The return pulley of a belt slide turns on a fixed axle held by the two cheeks of a fork, each 13 mm thick with a 12 mm hole, with inner faces 18.5 mm and outer faces 31.5 mm from the pulley's centre. Two ball bearings, centred 11 mm either side of the middle, sit on it through pressed-in spacers with 12 mm bores, and the belt loads it with up to 3,100 N in one direction. It must come out when the bearings are changed and must not wander sideways in service; 600 a year are required.

Bending decides the material. Each bearing passes on 1,550 N, 14 mm from the middle of its cheek, which makes 21.7 N m and about 130 MPa in a 12 mm round. C45 carries that without hardening, since nothing turns on the axle itself.

It is turned to 11.98 mm, which slides through cheeks and spacers by hand. A groove 9 mm in diameter just outside each cheek takes an E-clip, with 0.2 mm of play to the fork. With the fork out of the slide and the clips off, the axle pushes out to either side. In place it can't: the base's side walls stop it about 78 mm from the pulley's centre, and its leading end must reach 103.5 mm before it is free of the fork.

The length is 72 mm, so about 3 mm of steel stands outside each groove and backs the clip. Chamfers of 1 mm on both ends find the way through the two spacers and the second cheek.

The model, in FreeCAD:

```python
"""Idler axle."""

import FreeCAD as App
import Part
from FreeCAD import Vector

BOTH = (-1, 1)
AXLE_D = 11.98
AXLE_L = 72
AXLE_NOSE = 1
ECLIP_D = 9
ECLIP_GROOVE_W = 1.15
FORK_W = 63
ECLIP_Y = FORK_W / 2 + 0.2

axle = Part.makeCylinder(AXLE_D / 2, AXLE_L, Vector(0, 0, -AXLE_L / 2))
axle = axle.makeChamfer(AXLE_NOSE, [e for e in axle.Edges if isinstance(e.Curve, Part.Circle)])
for s in BOTH:
    base = Vector(0, 0, s * (ECLIP_Y + ECLIP_GROOVE_W / 2) - ECLIP_GROOVE_W / 2)
    groove = Part.makeCylinder(AXLE_D, ECLIP_GROOVE_W, base)
    groove = groove.cut(Part.makeCylinder(ECLIP_D / 2, ECLIP_GROOVE_W, base))
    axle = axle.cut(groove)

result = axle.removeSplitter()
Part.show(result)
```
